Behind a robot's camera mast stands a weatherproof box for a radio router, with the emergency stop button on top. This part carries both; a separate cover closes the sides and back.

Datum: middle of the box's foot on the deck, y rearward.

- Deck: four M4 screws from below at (±85, -14) and (±85, 22); cables rise through a 36 mm hole at the middle.
- Mast: its surface is 51 mm ahead of the datum.
- Router: 150 × 110 × 45 mm, 0.5 kg, four M4 on 130 × 60 mm, centred 150 mm up. Its back faces the mast.
- Stop button: standard 22 mm type, at (0, 10), facing up, struck by hand.
- Cover: 216 × 84 mm outside, 0.91 mm sheet, pushed on from behind, top edge 278.5 mm up. Two M3 screws a side, 15 mm behind the box's front, 50 and 230 mm up.

It lives outdoors. Yearly quantity: 200.

With sides and back given to the cover, what remains is a C of front wall, floor and roof, plus a 24 mm tab down each side for the cover's screws. All of it folds from one blank of 1.21 mm 5052 sheet, which is then powder coated.

The front wall stands 42 mm ahead of the datum, 9 mm clear of the mast. The router is screwed to it from the mast side. The floor's holes take clinch nuts, so the deck screws are turned from below, and the tabs hold clinch nuts for the cover.

The roof stands 280 mm up and overhangs the cover by 2 mm at sides and back, so that rain drips clear of the joint. It is folded only at the front and would spring under a slap on the button. Its underside therefore lies just 0.3 mm above the cover's top edge and soon rests on it.

The overhang does not reach the two upper front corners. There the folds of roof, wall and tab leave an opening nearly 3 mm wide, through which rain would get into the box. The folds of floor, wall and tab leave the same opening at the two lower front corners, where rain splashes up from the deck. All four corners are therefore filled with MS polymer sealant, which stands sun and rain. This is done after coating, as the oven would spoil it, and before the cover goes on. The sealant is wiped flush with the tabs' outer faces, along which the cover slides.

CAD program (CadQuery, mm):

```python
"""Radio chassis. Front wall, floor and roof of the box behind the mast, with a tab each side for its cover, which the roof overhangs."""

from math import sqrt
import cadquery as cq


def pair(pitch, x=0, y=0):
    return [(x - pitch / 2, y), (x + pitch / 2, y)]


def four(dx, dy, x=0, y=0):
    return pair(dx, x, y - dy / 2) + pair(dx, x, y + dy / 2)


WALL_T = 0.91
SKIN_T = 1.21
BEND_R = 1.5
CLEAR = {2: 2.4, 3: 3.4, 4: 4.5, 5: 5.5, 6: 6.6, 8: 9}  # ISO 273 medium
CLINCH_HOLE = {3: 4.2, 4: 5.4, 6: 8.7}
BUTTON_HOLE = 22.5
RADIO_W = 216
RADIO_D = 84
RADIO_H = 280
RADIO_FEET, RADIO_SCREW_Z, RADIO_TAB = four(170, 36, 0, 4), (50, 230), 24
STOP_BUTTON_Y = 10  # on the box's roof, which stands 0.96 m above the ground; ISO 13850 asks for 0.6 to 1.7 m
RADIO_HOLE = 36
ROUTER_Z = 150
ROUTER_SCREWS = four(130, 60, 0, ROUTER_Z)
RELIEF = 2


def both_sides(half):
    """The corners of one half, followed by their mirror images."""
    return half + [(-x, y) for x, y in reversed(half)]


w, y0, y1 = RADIO_W / 2 - WALL_T, -RADIO_D / 2, RADIO_D / 2 - 2 * SKIN_T - 1
setback = BEND_R + SKIN_T
bend_x, bend_y = w - setback, y0 + setback


def bent_wall(across, normal, half_width, half_length):
    """The front wall with a bend along two opposite sides."""
    c, s = half_width - setback, sqrt(0.5)
    outer, inner = setback * s, BEND_R * s
    return (
        cq.Workplane(cq.Plane((0, y0, RADIO_H / 2), across, normal))
        .moveTo(-c, 0)
        .lineTo(c, 0)
        .threePointArc((c + outer, setback - outer), (half_width, setback))
        .lineTo(half_width - SKIN_T, setback)
        .threePointArc((c + inner, setback - inner), (c, SKIN_T))
        .lineTo(-c, SKIN_T)
        .threePointArc((-c - inner, setback - inner), (-half_width + SKIN_T, setback))
        .lineTo(-half_width, setback)
        .threePointArc((-c - outer, setback - outer), (-c, 0))
        .close()
        .extrude(half_length, both=True)
    )


# The bends stop short of the front wall's four corners, which are filled with sealant after coating, flush with the tabs
front = bent_wall((0, 0, 1), (-1, 0, 0), RADIO_H / 2, bend_x).union(
    bent_wall((1, 0, 0), (0, 0, 1), w, RADIO_H / 2 - setback)
)

# Where a flat is wider than its bend, its corner is relieved
floor = (
    cq.Workplane("XY")
    .polyline(both_sides([(bend_x, bend_y), (w - 0.3, bend_y + RELIEF), (w - 0.3, y1)]))
    .close()
    .extrude(SKIN_T)
)
roof = (
    cq.Workplane("XY", origin=(0, 0, RADIO_H - SKIN_T))
    .polyline(both_sides([(bend_x, bend_y), (w + 3, bend_y + RELIEF), (w + 3, 2 - y0)]))
    .close()
    .extrude(SKIN_T)
    .edges("|Z")
    .edges(">Y")
    .fillet(3)
)
tab = (
    cq.Workplane("YZ", origin=(w - SKIN_T, 0, 0))
    .polyline([
        (bend_y, setback),
        (bend_y + RELIEF, 2),
        (y0 + RADIO_TAB, 2),
        (y0 + RADIO_TAB, RADIO_H - 2),
        (bend_y + RELIEF, RADIO_H - 2),
        (bend_y, RADIO_H - setback),
    ])
    .close()
    .extrude(SKIN_T)
)
chassis = front.union(floor).union(roof).union(tab).union(tab.mirror("YZ"))

radio_hole = cq.Workplane("XY").circle(RADIO_HOLE / 2).extrude(SKIN_T)
button_hole = (
    cq.Workplane("XY", origin=(0, STOP_BUTTON_Y, RADIO_H))
    .circle(BUTTON_HOLE / 2)
    .extrude(-SKIN_T)
)
feet_holes = cq.Workplane("XY").pushPoints(RADIO_FEET).circle(CLINCH_HOLE[4] / 2).extrude(SKIN_T)
tab_holes = (
    cq.Workplane("YZ")
    .pushPoints([(y0 + RADIO_TAB - 9, z) for z in RADIO_SCREW_Z])
    .circle(CLINCH_HOLE[3] / 2)
    .extrude(w, both=True)
)
router_holes = (
    cq.Workplane("XZ", origin=(0, y0, 0))
    .pushPoints(ROUTER_SCREWS)
    .circle(CLEAR[4] / 2)
    .extrude(-SKIN_T)
)

result = (
    chassis.cut(radio_hole)
    .cut(button_hole)
    .cut(feet_holes)
    .cut(tab_holes)
    .cut(router_holes)
)
```
